This part closes the outer end of a delivery robot's wheel hub and carries the outer wheel bearing, which is 10 x 22 x 6 mm. Heights count outward along the axle from the wheel's middle plane: the hub shell ends at 46, with an outside diameter of 93.9, a bore of 82 and six M3 threads on an 88 circle; the bearing lies from 48 to 54; a standing gear carrier, 60 across, ends at 41, and its 18 mm hub at 47.7. A push-in cap with an 18.07 x 2.5 plug and a 40 mm flange, sealed in with retaining compound, covers the axle's end. The cover turns with the wheel at about 106 rpm, outdoors in rain and splashes, and must keep water out and grease in. When the robot turns on the spot, it takes about 290 N radially at the bearing or, turning the other way, 160 N with 130 N of push toward the robot. We need 240 a year.

The bearing must run true to the shell, so seat and locating spigot belong on one turned piece. I turn it from 6061, which is light and can be coated against the weather. Only the outside is coated: spigot, groove, bearing seat and cap bore stay bare, since a coat of 0.03 mm would already fill the spigot's gap.

A spigot of 81.94 centres in the 82 bore and is 5 long. Its groove, 79.6 across, leaves 1.2 mm for a 1.5 mm O-ring, a squeeze of 20 %. Inside, a 72 mm pocket runs to 44.5, which leaves 3.5 mm over the standing carrier.

The outer ring turns under a load of fixed direction, so it would creep in a loose seat: the bore is 21.988, a light press fit. That press alone doesn't hold in a warm hub: across 22 mm, aluminium grows about 0.00025 mm a degree more than the steel ring, so the 0.012 mm is gone some 48 degrees above room temperature, and after 12 with a ring at its lower limit of 21.991. I therefore also set the outer ring in bearing retaining compound, a thin film on the clean seat, kept clear of the balls. Medium strength is enough, and lets a worn bearing be pressed out inward, by a punch through the cap's bore. The bearing goes in from inside against a lip with an 18 mm bore. The lip passes on the inward push, and the cap plugs the same bore. Because the bearing stands outside the shell, a 60 mm boss rises to 57 around it. The flange under the six screws is 4 thick; 130 N over six is 22 N each.

The part in CadQuery (millimetres):

```python
"""Outer hub cover."""

import cadquery as cq

CLEAR = {3: 3.4, 4: 4.5, 5: 5.5, 6: 6.6, 8: 8.4, 12: 13}    # clearance holes
HUB_D = 94
HUB_SEAT_D = 82
SHELL_Z = (-37, 46)
COVER_T = 4
SPIGOT_L = 5
COVER_PCD = 88
COVER_SCREWS = 6
O_GROOVE_D = 79.6
O_GROOVE_W = 2
O_GROOVE_AT = 1.5
OUTER_BOSS_D = 60
OUTER_BOSS_Z = 57
CAP_SEAT_D = 18
B6900 = (10, 22, 6)
OUTER_BEARING_Z = 48


def turned(points):
    """A solid of revolution about z from (diameter, z) corners."""
    return (
        cq.Workplane("XZ")
        .polyline([(d / 2, z) for d, z in points])
        .close()
        .revolve(360, (0, 0, 0), (0, 1, 0))
    )


HUB_FIT_D = HUB_D - 0.1
SPIGOT_D = HUB_SEAT_D - 0.06
OUTER_SEAT = B6900[1] - 0.012     # M7; the outer bearing is also set in retaining compound
OUTER_FACE = SHELL_Z[1] - SPIGOT_L
OUTER_TOP = SHELL_Z[1] + COVER_T

COVER_POCKET, CARRIER_ROOM = (72, 44.5), 24

seat = OUTER_BEARING_Z + B6900[2]
cover = turned([
    (CAP_SEAT_D, OUTER_BOSS_Z),
    (OUTER_BOSS_D - 4, OUTER_BOSS_Z),
    (OUTER_BOSS_D, OUTER_BOSS_Z - 2),
    (OUTER_BOSS_D, OUTER_TOP),
    (HUB_FIT_D - 1, OUTER_TOP),
    (HUB_FIT_D, OUTER_TOP - 0.5),
    (HUB_FIT_D, SHELL_Z[1]),
    (SPIGOT_D, SHELL_Z[1]),
    (SPIGOT_D, OUTER_FACE + 0.5),
    (SPIGOT_D - 1, OUTER_FACE),
    (COVER_POCKET[0], OUTER_FACE),
    COVER_POCKET,
    (CARRIER_ROOM, COVER_POCKET[1]),
    (CARRIER_ROOM, OUTER_BEARING_Z - 1),
    (OUTER_SEAT, OUTER_BEARING_Z),
    (OUTER_SEAT, seat),
    (CAP_SEAT_D, seat),
])

o_groove = (
    cq.Workplane("XY")
    .workplane(offset=OUTER_FACE + O_GROOVE_AT)
    .circle((HUB_SEAT_D + 2) / 2)
    .circle(O_GROOVE_D / 2)
    .extrude(O_GROOVE_W)
)

cover_holes = (
    cq.Workplane("XY")
    .workplane(offset=SHELL_Z[1])
    .polarArray(COVER_PCD / 2, 0, 360, COVER_SCREWS)
    .circle(CLEAR[3] / 2)
    .extrude(COVER_T)
)

result = cover.cut(o_groove).cut(cover_holes)
```
